A small toy motor turns at 8,000 rpm with 1 mN m, or 2.2 mN m at a stall. It has to drive a PA6 wheel of 24 teeth, module 0.5 and 3 mm wide, at 24:1 and at right angles, and the wheel must not drive it back. Measured from the motor's face, its knurled 2 mm steel shaft is 9.4 mm long, a 6.15 mm nose round it stands out 1.7 mm, and the wheel's centre lies 7.5 mm ahead. The axes are 8.56 mm apart. The piece goes on the shaft by hand press, without glue, and 100,000 are needed a year.

One thread against 24 teeth gives the ratio. On a 5 mm pitch diameter, module 0.5 makes a lead angle of only atan(0.5/5) = 5.7 degrees. Friction between these plastics is normally enough to stop the wheel from driving back.

At 8,000 rpm the thread slides at about 2.1 m/s. Acetal runs well on PA6 and is easy to mould, so no brass has to be turned. The mould splits along the axis, and a slide forms the bore.

The bore is 1.95 mm for a 2 mm shaft and 7.4 mm deep. It is blind, so the shaft stops on its floor and the worm ends 2 mm from the motor's face, 0.3 mm clear of the nose. No gauge is needed. At the thread's root 0.9 mm of wall remains round the shaft. The worm is 9.5 mm long and extends past the wheel's centre on both sides.

The part in FreeCAD (millimetres):

```python
"""Worm. Single start, right hand. z = 0 is its closed end, and z points to the motor, whose face is at z = 11.5.

The wheel lies toward +x with its centre at z = 4, where the middle of a groove passes +x.
WORM_Y, MOTOR_Y and WHEEL_AT[0] are measured along the shaft from the wheel's centre."""

import math
import FreeCAD as App
import Part
from FreeCAD import Vector

Z = Vector(0, 0, 1)
DRAFT = 0.7
PIN_D = 2
FINE_LEAD_IN = 0.3
MODULE = 0.5
BACKLASH = 0.06
WORM_D, WORM_L, WORM_Y, MOTOR_SHAFT_L = 5, 9.5, -4, 9.4
WHEEL_AT = (0, 87)
MOTOR_Y = 7.5


def peg(start, way, d, length, draft=DRAFT):
    """A round post or hole, d across at its start, that widens along way by the draft."""
    if not draft:
        return Part.makeCylinder(d / 2, length, start, way)
    return Part.makeCone(d / 2, d / 2 + length * math.tan(math.radians(draft)), length, start, way)


def lead_in(mouth, way, d, size=FINE_LEAD_IN):
    """The chamfer at the mouth of a bore that runs along way."""
    return peg(mouth + way * (size + 0.2), way * -1, d - 0.4, size + 0.2, 45)


lead, slope = math.pi * MODULE, math.tan(math.radians(20))
tip, root, width = WORM_D / 2 + MODULE, WORM_D / 2 - 1.25 * MODULE, lead / 2 + BACKLASH
flank = [(r, width / 2 + (r - WORM_D / 2) * slope) for r in (root, tip + 0.1)]
corners = [Vector(r, 0, w) for r, w in flank] + [Vector(r, 0, -w) for r, w in flank[::-1]]
section = Part.makePolygon(corners + corners[:1])
helix = Part.Wire(Part.makeHelix(lead, lead, WORM_D / 2).Edges)
groove = helix.makePipeShell([section], True, True)

worm = peg(Vector(0, 0, 0), Z, 2 * tip, WORM_L, 0)
worm.rotate(Vector(0, 0, 0), Z, 40)
for k in range(-3, 4):
    worm = worm.cut(groove.translated(Vector(0, 0, WHEEL_AT[0] - WORM_Y + k * lead)))
mouth = Vector(0, 0, WORM_L)
worm = worm.cut(peg(mouth, Z * -1, PIN_D - 0.05, WORM_Y + WORM_L + MOTOR_SHAFT_L - MOTOR_Y, 0))  # blind: the motor's shaft stops on its floor
worm = worm.cut(lead_in(mouth, Z * -1, PIN_D - 0.05))

result = worm
Part.show(result)
```
